This part is the turning half of a lockable swivel above a prosthetic knee. It grips the knee's pyramid, and lets a seated wearer turn the shin.

Heights are from the pyramid's root, upwards.
- Pyramid: standard, 16 mm wide, 11 mm high, flats leaning 14°, on a 25 mm radius dome; four M8 set screws bear square on the flats at height 6.8.
- Retaining ring round the core: bore 38.06 mm from 8.1 to 9.95, then 42.2 mm up to 13.
- Thrust disc above: lower face at 12.5.
- Lock dog: 8 mm wide, down to 10.2. Locked, it spans radii 16.6 to 20.6, its outer corners rounded 1.4; released, 12 to 16.

It must turn all round when released and lock in one position. Loads: 19 N m twist, 214 N m bending, 2,490 N axial. Sweat gets in. 5,000 per year.

The core is a receiver with a flange. It is turned from tube in 420 stainless steel and hardened, because screw threads, dog and flange all load small areas.

A 42 mm flange, 2.5 mm thick, runs between ring and thrust disc. With its underside at 10.0 and the ring's step at 9.95, it has 0.05 mm of end play. The body below is 37.94 mm across, a running fit in the ring.

Inside the flange a 33 mm track gives the released dog, whose corners reach 16.2 mm radius, room to circle. One notch, 8.08 mm wide, takes the locked dog. At 19 N m the side of the notch carries about 1.06 kN on 2.3 × 2.6 mm, or 180 MPa.

The screws slope down outwards, so their threads leave the body with their upper edge at 7.9, just under the ring. They can back out without dismantling. The pyramid's opening is a broached 24.6 mm square, which keeps thread length at the flats. The pyramid must stand upright in it: tilted by more than about 3°, its top edge would catch the released dog. So the square's corners, which are room for tilt, are of no use here. A plain turned 24 mm bore should replace the square: it clears the upright pyramid, 21 mm across, keeps the thread and saves the broaching.

The part in build123d (millimetres):

```python
"""Rotator core."""

import math
from build123d import *

def sin(degrees):
    return math.sin(math.radians(degrees))


def tan(degrees):
    return math.tan(math.radians(degrees))


def rounded(length, width, corner):
    """Corners of a rectangle about the origin."""
    return [(x * length / 2, y * width / 2, corner) for x, y in ((1, 1), (-1, 1), (-1, -1), (1, -1))]


QUARTERS = (0, 90, 180, 270)
DOME_R = 25
PYRAMID_WIDTH, PYRAMID_HEIGHT, PYRAMID_SLOPE, PYRAMID_R = 16, 11, 14, 10.5
DOME_CENTRE = -math.sqrt(DOME_R**2 - PYRAMID_R**2)
RECEIVER_BORE, RECEIVER_SEAT = 12, 17  # radii
WINDOW, WINDOW_CORNER = 24.6, 5  # square: its corners are room for a tilt that this core cannot use; the screws keep their length of thread
THROAT, MOUTH = (DOME_CENTRE + math.sqrt(DOME_R**2 - r**2) for r in (RECEIVER_BORE, RECEIVER_SEAT))
GRIP_Z = 6.8  # where the four M8 screws bear on the flats
GRIP_R = PYRAMID_WIDTH / 2 - (PYRAMID_HEIGHT - GRIP_Z) * tan(PYRAMID_SLOPE)
SEAT = [(RECEIVER_BORE, THROAT), (RECEIVER_SEAT, MOUTH, 0, DOME_R)]
CORE_R, FLANGE_R, FLANGE_Z, CORE_TOP = 19, 21, 10, 12.5
TRACK_R = 16.5  # the lock bar's dog runs round inside the flange when it is released
ROTATOR_CORE = [*SEAT, (17.7, MOUTH), (CORE_R - 0.03, -1), (CORE_R - 0.03, FLANGE_Z), (FLANGE_R, FLANGE_Z, -0.3), (FLANGE_R, CORE_TOP, -0.3),
                (TRACK_R, CORE_TOP), (TRACK_R, FLANGE_Z), (RECEIVER_BORE, FLANGE_Z)]
BAR_WIDTH = 8
BAR_PLAY = 0.08
BAR_SLOT_WIDTH = BAR_WIDTH + BAR_PLAY
COARSE = {2: 0.4, 2.5: 0.45, 5: 0.8, 6: 1, 8: 1.25}


def path(corners, closed=True):
    """The lines and arcs through a list of corners."""
    edges, ends = [], []
    for before, corner, after in zip(corners[-1:] + corners, corners, corners[1:] + corners[:1]):
        p, size = Vector(*corner[:2]), corner[2] if len(corner) > 2 else 0
        if not size:
            ends.append((p, p, None))
            continue
        a, b = (Vector(*before[:2]) - p).normalized(), (Vector(*after[:2]) - p).normalized()
        half = a.get_angle(b) / 2
        first, last = (p + way * (size / tan(half) if size > 0 else -size) for way in (a, b))
        ends.append((first, last, Edge.make_three_point_arc(first, p + (a + b).normalized() * (size / sin(half) - size), last) if size > 0 else Edge.make_line(first, last)))
    for k in range(1, len(corners) + closed):
        corner, start, (end, _, turn) = corners[k % len(corners)], ends[k - 1][1], ends[k % len(corners)]
        chord = end - start
        if len(corner) > 3:
            sag = math.copysign(abs(corner[3]) - math.sqrt(max(corner[3] ** 2 - chord.length**2 / 4, 0)), corner[3])
            edges.append(Edge.make_three_point_arc(start, (start + end) / 2 + Vector(-chord.Y, chord.X).normalized() * sag, end))
        elif chord.length > 1e-6:
            edges.append(Edge.make_line(start, end))
        edges += [turn] if turn else []
    return edges


def outline(corners):
    face = Face(Wire(path(corners)))
    return face if face.normal_at().Z > 0 else -face


def section(corners):
    return Plane.XZ * outline(corners)


def both_sides(half):
    return [*half, *((-u, *rest) for u, *rest in reversed(half))]


def hole(at, along, d, depth, **more):
    """A drilled hole, its depth to the end of the full diameter; more: tap and tap_depth, ream or countersink."""
    return {"at": list(at), "along": list(Vector(along).normalized()), "d": d, "depth": depth, **more}


def tapped(at, along, size, depth, tap_depth):
    return hole(at, along, round(size - COARSE[size] + (0.05 if size == 8 else 0), 2), depth, tap=size, tap_depth=tap_depth)


def drilled(holes):
    """What drills, reamers and taps take away."""
    cuts = []
    for h in holes:
        r, plane = h.get("ream", h["d"]) / 2, Plane(h["at"], z_dir=h["along"])
        cuts.append(plane * Solid.revolve(section([(0, 0), (r, 0), (r, h["depth"]), (0, h["depth"] + r / tan(59))]), 360, Axis.Z))
        if "countersink" in h:
            cuts.append(Solid.make_cone(h["countersink"] / 2, 0, h["countersink"] / 2, plane))
        if "tap" in h:
            cuts.append(Solid.make_cylinder(h["tap"] / 2, h["tap_depth"], plane))
    return cuts


def grub_place(turn, length):
    """The outer end of an alignment screw whose tip bears on a pyramid's flat."""
    return Rot(0, 0, turn) * Pos(GRIP_R, 0, GRIP_Z) * Rot(0, 90 + PYRAMID_SLOPE, 0) * Pos(0, 0, length)


def receiver_holes(place=Pos()):
    planes = [Plane(place * grub_place(turn, 17)) for turn in QUARTERS]
    return [tapped(p.origin, -p.z_dir, 8, 18.5, 16.5) for p in planes]


def receiver_window(width, top):
    return Solid.extrude(Pos(0, 0, MOUTH) * outline(rounded(width, width, WINDOW_CORNER)), (0, 0, top - MOUTH))


LOCK_NOTCH = both_sides([(BAR_SLOT_WIDTH / 2, TRACK_R - 5), (BAR_SLOT_WIDTH / 2, FLANGE_R + 4)])

with BuildPart() as core:
    revolve(section(ROTATOR_CORE), Axis.Z)
    add(receiver_window(WINDOW, FLANGE_Z), mode=Mode.SUBTRACT)
    extrude(Pos(0, 0, FLANGE_Z) * outline(LOCK_NOTCH), CORE_TOP - FLANGE_Z, mode=Mode.SUBTRACT)
    add(drilled(receiver_holes()), mode=Mode.SUBTRACT)

result = core.part
```
